This pulley turns the spline nut of a robot's tool shaft, and with it the tool. Datum: the top of the nut's fixed flange, z = 0.

- Nut's turning end: 32.5 mm h7, 3 mm high, with four M3 threads 7 deep on a 25 mm circle. A 16 mm shaft slides through.
- Fixed screw heads stand on the flange: 5.5 mm across, 3 high, on a 48 mm circle.
- Belt: 3GT, 240 long, 15 wide, at z 5 to 20, back 1.26 mm above the tooth tips. It comes from a flanged 18-tooth pinion 58.04 mm away, and must go on over this pulley from above.
- A housing of 62 mm bore surrounds pulley and belt.
- Peak torque 8.5 N m, both ways.
- 300 a year.

Belt length and centre distance call for 60 teeth, which gives 56.5 mm over the tips. With the belt on, 1.5 mm is left to the housing. At 8.5 N m the belt pulls 8.5 / 0.02865 = 297 N, just under the 300 N that I allow on 15 mm.

The pulley is turned from ready-toothed 6061 bar, so no teeth have to be cut. It has no flanges: the pinion's guide the belt, which can then drop on from above. The face is 17 mm, 1 mm wider than the belt on each side.

A 2 mm recess centres it on the nut's end and holds it 1 mm off the fixed flange. The 38 mm hub, 3 high, passes inside the ring of screw heads and lifts the teeth 1 mm clear of them. Four M3 screws sit in a 33 mm pocket on a web, and the 18 mm bore clears the shaft by 1 mm.

The model, in build123d:

```python
"""Spline pulley. z = 0 is the hub's face, 1 mm above the top of the nut's fixed flange."""

import functools
import math
from build123d import *

CLEAR = {3: 3.4, 4: 4.5, 5: 5.5, 6: 6.6, 8: 9}
LEAD = 0.5
NUT_END = 32.5
SPLINE_PCD = 25
SECOND_BELT, SECOND_TEETH = (3, 240, 15), (18, 60)
PITCH_LINE = 0.381
TOOTH_DEPTH, TOOTH_TIP_R, TOOTH_FLANK_R, TOOTH_FLANK_AT, TOOTH_ROOT_R = 1.14, 0.85, 1.52, 0.61, 0.25  # the 3GT tooth, which the grooves follow
PULLEY_HUB = 38
PULLEY_POCKET = 33
PULLEY_BORE = 18
PULLEY_RECESS = 2
SPLINE_PULLEY = dict(belt=SECOND_BELT, teeth=SECOND_TEETH[1], hub=3, face=17, web=9, pcd=SPLINE_PCD)


def polar(radius, angle):
    return radius * math.cos(math.radians(angle)), radius * math.sin(math.radians(angle))


def circle_of(d, count, first=0):
    return [polar(d / 2, first + 360 * k / count) for k in range(count)]


def pitch_r(belt, teeth):
    return belt[0] * teeth / (2 * math.pi)


def tip_r(belt, teeth):
    return pitch_r(belt, teeth) - PITCH_LINE


LOW = (Align.CENTER, Align.CENTER, Align.MIN)


def turned(profile, mode=Mode.ADD):
    """Revolves (radius, z) points about z."""
    with BuildSketch(Plane.XZ) as section:
        Polygon(*profile, align=None)
    revolve(section.sketch, Axis.Z, mode=mode)


def disc(d, z0, z1, at=(0, 0), mode=Mode.ADD):
    with Locations((*at, min(z0, z1))):
        Cylinder(d / 2, abs(z1 - z0), align=LOW, mode=mode)


def top(z):
    return Plane.XY.offset(z)


def sunk(face, points, profile):
    """Cuts a round hole of (radius, depth) points into the face at each point."""
    with BuildPart(mode=Mode.PRIVATE) as tool:
        turned([(0, -profile[0][1]), *((r, -depth) for r, depth in profile), *([(0, -profile[-1][1])] if profile[-1][0] else [])])
    with Locations(*(face.location * Location(p) for p in points)):
        add(tool.part, mode=Mode.SUBTRACT)


def drilled(face, points, d, depth, above=0):
    sunk(face, points, [(d / 2, -above), (d / 2, depth)])


def groove_side(tip):
    """Three arcs, each (start, middle, end), from the bottom of a groove that lies on x to the land beside it."""
    bottom = Vector(tip - TOOTH_DEPTH + TOOTH_TIP_R, 0)
    side = Vector(bottom.X + math.sqrt((TOOTH_FLANK_R - TOOTH_TIP_R) ** 2 - TOOTH_FLANK_AT**2), -TOOTH_FLANK_AT)
    turn = math.acos((side.length**2 + (tip - TOOTH_ROOT_R) ** 2 - (TOOTH_FLANK_R + TOOTH_ROOT_R) ** 2) / (2 * side.length * (tip - TOOTH_ROOT_R)))
    edge = side.normalized().rotate(Axis.Z, math.degrees(turn)) * (tip - TOOTH_ROOT_R)
    arc = lambda centre, r, a, b: [centre + way.normalized() * r for way in (a, a.normalized() + b.normalized(), b)]
    return [arc(bottom, TOOTH_TIP_R, Vector(-1, 0), bottom - side), arc(side, TOOTH_FLANK_R, bottom - side, edge - side), arc(edge, TOOTH_ROOT_R, side - edge, edge)]


@functools.cache
def pulley_section(belt, teeth):
    """The section of 3GT pulley bar."""
    tip = tip_r(belt, teeth)
    (low, *side), flip = groove_side(tip), lambda p: Vector(p.X, -p.Y)
    land = [side[-1][-1], Vector(polar(tip, 180 / teeth)), flip(side[-1][-1]).rotate(Axis.Z, 360 / teeth)]
    arcs = [*([flip(p) for p in a[::-1]] for a in side[::-1]), [flip(low[-1]), low[0], low[-1]], *side, land]
    return Face(Wire([Edge.make_three_point_arc(*(p.rotate(Axis.Z, 360 * k / teeth) for p in a)) for k in range(teeth) for a in arcs]))


def toothed(belt, teeth, z0, z1):
    extrude(Pos(0, 0, z0) * pulley_section(belt, teeth), z1 - z0, dir=(0, 0, 1))


def nut_pulley_bore(pulley):
    seat, pocket = NUT_END / 2, PULLEY_POCKET / 2
    return [(seat + LEAD, 0), (seat, LEAD), (seat, PULLEY_RECESS), (PULLEY_BORE / 2, PULLEY_RECESS), (PULLEY_BORE / 2, pulley["web"]), (pocket, pulley["web"]), (pocket, pulley["hub"] + pulley["face"])]


pulley = SPLINE_PULLEY

length, bore = pulley["hub"] + pulley["face"], nut_pulley_bore(pulley)
with BuildPart() as wheel:
    disc(PULLEY_HUB, 0, pulley["hub"])
    toothed(pulley["belt"], pulley["teeth"], pulley["hub"], length)
    turned([(0, 0), *bore, (0, length)], Mode.SUBTRACT)
    drilled(top(pulley["web"]), circle_of(pulley["pcd"], 4, 45), CLEAR[3], pulley["web"])

result = wheel.part
```
